The power and signal leads of each drone arm leave the inner end of its aluminium tube and plug into a board in the body. They need holding there, so that they neither chafe on the tube's edge nor pull on their plugs. The tube's bore is 27 mm, and the braided bundle is about 10 mm across. Two 4 mm bolts cross the tube vertically through its axis, the first some 25 mm in from the end, and the bundle has to pass to one side of them. The leads already carry their plugs when this part goes on, and it must fit from the tube's open end. We need 6,000 a year, for a dusty machine that vibrates.

A soft plug does this without screws. I cut it from 6 mm EPDM sheet with a steel-rule die, since its shape is the same all the way through.

The disc is 27.7 mm across for a 27 mm bore, so it holds by its own squeeze. The hole is 9.6 mm, slightly tight on the bundle, and sits 6 mm off centre to start the leads on their way past the bolts. That still leaves 3 mm of rubber outside the hole.

The plugs are too large for the hole, so a slit runs from it to the nearest edge. The bush is opened, laid round the leads and pushed in. The 0.7 mm of excess diameter shortens its rim by about 2 mm, which presses the slit shut.

The slit is a plain cut of no width, which a single rule makes. An open slot of 0.8 mm would take two rules, and these would jam with the strip between them in 6 mm rubber. A solid can't show a cut of no width, so the model has a hairline of 0.02 mm there; the die gets one rule along its middle.

The part in CadQuery (millimetres):

```python
"""Cable bush. A rubber plug in an arm's root. Its slit lets it onto the threaded leads, and closes as it is pushed in from the tube's open end. z runs along the tube, and y lies level, so that the hole is to one side of the upright bolts."""

import cadquery as cq

TUBE_D, TUBE_WALL = 30, 1.5
CABLE_BUSH_T = 6
CABLE_BUSH_HOLE = 9.6
CABLE_OFFSET = 6


def oblong(x0, x1, y0, y1):
    return [(x0, y0), (x1, y0), (x1, y1), (x0, y1)]


bush = (
    cq.Workplane("XY")
    .circle(TUBE_D / 2 - TUBE_WALL + 0.35)
    .extrude(CABLE_BUSH_T)
    .cut(cq.Workplane("XY").center(0, CABLE_OFFSET).circle(CABLE_BUSH_HOLE / 2).extrude(CABLE_BUSH_T))
)
# the slit: one rule's plain cut, drawn as a hairline
slit = cq.Workplane("XY").polyline(oblong(-0.01, 0.01, CABLE_OFFSET, TUBE_D)).close().extrude(CABLE_BUSH_T)

result = bush.cut(slit)
```
